Two gas springs help to raise a crawler's camera arm. This part holds their lower ends on the hull's deck.

Datum: the deck's surface on the centreline. The spring eyes are centred 34 mm to each side and 9 mm up. Each is 8 mm wide, 14 mm across and has an 8 mm hole for a shouldered pin. Each spring pushes with 60 N, forward and down, at 13 degrees to the deck when the arm is folded and 31 degrees when it is raised. The eyes swing as the arm moves.

The deck has two 4.5 mm holes, 10 mm to each side of the datum, reached from inside the hull. An O-ring in the deck surrounds them; its groove reaches 7.3 mm ahead and behind and 18.3 mm to each side. The hull is filled with gas at 0.5 bar and may stand under 3 m of sewage. 100 are needed a year.

The load is small: two springs at 9 mm height make 120 × 9 = 1.1 N·m on the foot. Seal and threads set the size instead.

I mill a plain block from 6061 and anodise it. It is 18 mm long, so its flat foot covers the O-ring groove with 1.7 mm to spare at front and back. It is 59 mm wide, which leaves 0.5 mm to each spring eye.

Two blind M4 threads, 11 mm deep, take screws from inside the hull. They must not break through, or the hull would leak along the screws, and the 16 mm height leaves almost 4 mm above the drill.

Each end has an 8 mm pilot, 3 mm deep, in front of an M4 thread. The pilot carries the pin sideways, but is too shallow to keep it from tilting, so the screw must be tight and clamp the pin's end to the pilot's floor. The spring pushes 7.5 mm from that floor: 60 × 7.5 = 450 N·mm, or about 125 N at 3.6 mm from the pin's axis, which a tightened M4 screw gives many times over. The top edges are chamfered 1.5 mm.

CAD program (build123d, mm):

```python
"""Spring anchor."""

from build123d import *

LEFT, RIGHT = -1, 1
SIDES = (LEFT, RIGHT)
UP = (0, 0, 1)
PITCH = {2: 0.4, 2.5: 0.45, 3: 0.5, 4: 0.7, 5: 0.8, 6: 1, 8: 1.25, 10: 1.5}
CORE = {2: 1.6, 2.5: 2.05, 3: 2.5, 4: 3.3, 5: 4.2, 6: 5, 8: 6.8, 10: 8.5}
TYRE_R = 105
AXLE_Z = TYRE_R
HULL_TOP = 52
DECK_T = 7
DECK_Z = AXLE_Z + HULL_TOP + DECK_T
SPRING_Y, ANCHOR_AT, ANCHOR_SCREWS = 34, (-200, 173), [(0, -10), (0, 10)]


def out(side):
    return (0, side, 0)


def on(point, way, x_dir=None):
    """The place at a point whose z axis is way."""
    return Location(Plane(point, x_dir=x_dir, z_dir=way))


def outline(*corners):
    """A polygon; a third number at a corner is its radius."""
    with BuildSketch() as s:
        with BuildLine():
            Polyline([c[:2] for c in corners], close=True)
        make_face()
        for u, v, r in (c for c in corners if len(c) == 3):
            fillet(s.vertices().sort_by_distance((u, v, 0))[0], r)
    return s.sketch


def oblong(u0, u1, v0, v1, r=0, grow=0):
    with BuildSketch() as s:
        with Locations(((u0 + u1) / 2, (v0 + v1) / 2)):
            size = (abs(u1 - u0) + 2 * grow, abs(v1 - v0) + 2 * grow)
            RectangleRounded(*size, r + grow) if r else Rectangle(*size)
    return s.sketch


def plane(axis, at):
    """Sketches across x are drawn in (y, z), across y in (x, z), across z in (x, y)."""
    return {"x": Plane.YZ.offset(at), "y": Plane.XZ.offset(-at), "z": Plane.XY.offset(at)}[axis]


def pad(sketch, axis, a, b, mode=Mode.ADD):
    extrude(plane(axis, min(a, b)) * sketch, abs(b - a), dir=[float(axis == k) for k in "xyz"], mode=mode)


def turn(*profile, mode=Mode.ADD):
    """Revolves a profile of (radius, z) about z."""
    revolve(Plane.XZ * outline(*profile), Axis.Z, mode=mode)


def bores(points, way, *steps):
    """Holes that enter at points along way; steps are (diameter, depth) down the wall."""
    with BuildPart() as tool:
        turn((0, steps[0][1]), *[(d / 2, z) for d, z in steps], (0, steps[-1][1]))
    add([on(p, way) * tool.part for p in points], mode=Mode.SUBTRACT)


def holes(points, way, d, depth):
    bores(points, way, (d, 0), (d, depth))


def tapped(points, way, m, depth):
    """Blind threads, with the tap drill's run-out."""
    bores(points, way, (m, 0), (m, depth), (CORE[m], depth), (CORE[m], depth + round(1.6 * PITCH[m] + 0.05, 1)))


pin = ANCHOR_AT[1] - DECK_Z
with BuildPart() as p:
    pad(oblong(-9, 9, 4.5 - SPRING_Y, SPRING_Y - 4.5, 3), "z", 0, pin + 7)
    chamfer(p.edges().group_by(Axis.Z)[-1], 1.5)
    for s in SIDES:
        holes([(0, s * (SPRING_Y - 4.5), pin)], out(-s), 8, 3)
        tapped([(0, s * (SPRING_Y - 4.5), pin)], out(-s), 4, 10)
    tapped([(x, y, 0) for x, y in ANCHOR_SCREWS], UP, 4, 11)

result = p.part
```
